This is the outer side plate of a tracked robot's right running gear. A twin plate stands 64 mm further in, and pins join the two.

Positions are (x forward, z above ground), in mm:
- Swing-arm pivots, 20 mm pins with M12 end threads: (−155, 180), (25, 180), (205, 180), (322, 176). A fifth such pin: (−299, 204).
- Spring pins, 12 mm spigots 5 mm long, with M8 threads: (−279.6, 237.4), (−99.6, 237.4), (89, 243.3), (213, 240). Each puts up to 1,625 N on this plate.
- Roller axles, 12 mm: (−345, 252), (−108, 262), (109, 262), (307, 124).
- Idler axle, 12 mm: (376, 224), adjustable by 10 mm fore and aft.
- Tensioner block, M5 threads: (290, 201), (290, 247).

Track lugs pass 20 mm from the roller centres and 47 mm from the idler's. Wheels turn 19 mm outside the plate's inner face. Mud and rain; 20 a year.

All the interfaces lie in one plane, so this is a flat part: 10 mm aluminium 6061-T6, laser cut, with the axle and spigot holes reamed.

The wheels run 9 mm from the outer face. The M12 and M8 screws are countersunk, which keeps that gap free of their heads. Below the M8 countersinks, 7 mm of straight 12 mm bore is left for the spigots. With 5 mm of spigot engaged, 1,625 N / (5 × 12) gives 27 MPa, which aluminium carries without a bush.

At the three upper rollers the edge rises in lobes of 16 mm radius, 4 mm inside the path of the lugs. The idler gets a slot 12.3 mm wide with 20 mm between its end centres. The lower edge dips round the pivots and rises between them. Five windows lighten the plate where no pin sits. Two fine lines are engraved beside the idler slot.

CAD program (FreeCAD, mm):

```python
"""Right plate, drawn flat: x is forward, y the height above ground, and z runs outward from the inner face."""

import FreeCAD as App
import Part
from FreeCAD import Vector
from math import cos, pi, radians, sin, tan

CLEAR = {5: 5.5, 12: 13}
SINK = 2.24  # ISO 10642 head over thread diameter
PLATE_T = 10
AXLE_D = 12
PIVOT_SCREW = 12
LONG_ARM_SHOCK, SHORT_ARM_SHOCK = 65, 57
STATIONS = [((-155, 180), LONG_ARM_SHOCK, 36.25, 127), ((25, 180), LONG_ARM_SHOCK, 36.25, 127),
            ((205, 180), LONG_ARM_SHOCK, 36.25, 122), ((322, 176), SHORT_ARM_SHOCK, 40, 123)]
SHOCK_LENGTH = 120
SHOCK_PIN_SCREW, SHOCK_PIN_SPIGOT = 8, 12
ROLLERS = [(-345, 252), (-108, 262), (109, 262), (307, 124)]
IDLER, IDLER_SLIDE = (376, 224), 10
STUBS = [(-299, 204), STATIONS[2][0]]
TENSIONER_X, TENSIONER_APART = 290, 46
PLATE_TOP, PLATE_LOBE = 257, 16
PLATE_EDGE = [(400, PLATE_TOP), (400, 210), (340, 166), (318, 116), (311, 110), (298, 111), (289, 122), (297, 172), (257, 194),
              (229, 159), (194, 156), (167, 199), (77, 196), (47, 158), (15, 156), (-10, 193), (-111, 190), (-133, 160), (-162, 155),
              (-192, 182), (-245, 181), (-263, 160), (-319, 190), (-331, 210), (-356, 240), (-345, PLATE_TOP)]
PLATE_WINDOWS = [[(-266, 205), (-187, 205), (-167, 237), (-233, 237)], [(-107, 202), (-48, 204), (-66, 230)],
                 [(-25, 220), (36, 220), (48, 238), (-3, 238)], [(125, 219), (185, 219), (198, 237), (148, 237)],
                 [(238, 224), (281, 213), (281, 241), (241, 241)]]
# two engraved lines that run aft from the idler slot; nothing fits in them
SEAM_X0, SEAM_X1, SEAM_APART, SEAM_WIDE, SEAM_DEEP = 283, 360, 30, 0.5, 0.3

UP = Vector(0, 0, PLATE_T)


def countersunk(d, spot, bore=None):
    """Cutter for an ISO 10642 screw, its head flush with the outer face; bore is given where it also takes a spigot."""
    head, hole = SINK * d, bore or CLEAR[d]
    corners = [(0, 1), (head + 2, 1), (hole, (hole - head) / 2), (hole, -PLATE_T), (0, -PLATE_T)]
    points = [Vector(across / 2, 0, z) for across, z in corners]
    half = Part.Face(Part.makePolygon(points + points[:1]))
    tool = half.revolve(Vector(0, 0, 0), Vector(0, 0, 1), 360)
    return tool.translated(Vector(spot[0], spot[1], PLATE_T))


def polar(radius, angle, centre=(0, 0)):
    return centre[0] + radius * cos(radians(angle)), centre[1] + radius * sin(radians(angle))


def shock_top(station):
    pivot, shock, angle, lean = station
    lower = polar(shock, 180 + angle, pivot)
    return polar(SHOCK_LENGTH, lean, lower)


PIVOTS = [station[0] for station in STATIONS]
SHOCK_TOPS = [shock_top(station) for station in STATIONS]
TENSIONER_SCREWS = [(TENSIONER_X, IDLER[1] + k * TENSIONER_APART / 2) for k in (-1, 1)]


def rounded(corners, radius):
    """Face of a polygon with all its corners rounded."""
    spots = [Vector(x, y, 0) for x, y in corners]
    arcs = []
    for k, here in enumerate(spots):
        back = (spots[k - 1] - here).normalize()
        ahead = (spots[(k + 1) % len(spots)] - here).normalize()
        half = back.getAngle(ahead) / 2
        reach = radius / tan(half)
        inward = (back + ahead).normalize()
        arcs.append((here + back * reach, here + inward * (radius / sin(half) - radius), here + ahead * reach))
    edges = []
    for k, (start, middle, end) in enumerate(arcs):
        edges.append(Part.Arc(start, middle, end).toShape())
        edges.append(Part.LineSegment(end, arcs[(k + 1) % len(arcs)][0]).toShape())
    return Part.Face(Part.Wire(edges))


def slot(centre, slide, wide):
    """Face of a slot along x, whose end centres lie slide to each side of its centre."""
    x, y, r = centre[0], centre[1], wide / 2
    a, b = Vector(x - slide, y - r, 0), Vector(x + slide, y - r, 0)
    c, d = Vector(x + slide, y + r, 0), Vector(x - slide, y + r, 0)
    return Part.Face(Part.Wire([
        Part.LineSegment(a, b).toShape(),
        Part.Arc(b, Vector(x + slide + r, y, 0), c).toShape(),
        Part.LineSegment(c, d).toShape(),
        Part.Arc(d, Vector(x - slide - r, y, 0), a).toShape(),
    ]))


def make_right_plate():
    plate = rounded(PLATE_EDGE[::-1], 4).extrude(UP)
    lobes = []
    for x, y in ROLLERS[:3]:
        lobe = Part.makeCylinder(PLATE_LOBE, PLATE_T)
        lobe.rotate(Vector(0, 0, 0), Vector(0, 0, 1), -90)  # seam edge down, inside the plate
        lobe.translate(Vector(x, y, 0))
        lobes.append(lobe)
    plate = plate.multiFuse(lobes).removeSplitter()

    cutters = [rounded(window, 2).extrude(UP) for window in PLATE_WINDOWS]
    cutters.append(slot(IDLER, IDLER_SLIDE, AXLE_D + 0.3).extrude(UP))
    cutters += [Part.makeCylinder(AXLE_D / 2, PLATE_T, Vector(x, y, 0)) for x, y in ROLLERS]
    cutters += [Part.makeCylinder(CLEAR[5] / 2, PLATE_T, Vector(x, y, 0)) for x, y in TENSIONER_SCREWS]
    cutters += [countersunk(PIVOT_SCREW, spot) for spot in PIVOTS + STUBS[:1]]
    cutters += [countersunk(SHOCK_PIN_SCREW, spot, SHOCK_PIN_SPIGOT) for spot in SHOCK_TOPS]
    for k in (-1, 1):
        corner = Vector(SEAM_X0, IDLER[1] + k * SEAM_APART / 2 - SEAM_WIDE / 2, PLATE_T - SEAM_DEEP)
        cutters.append(Part.makeBox(SEAM_X1 - SEAM_X0, SEAM_WIDE, SEAM_DEEP, corner))
    return plate.cut(cutters)


result = make_right_plate()
Part.show(result)
```
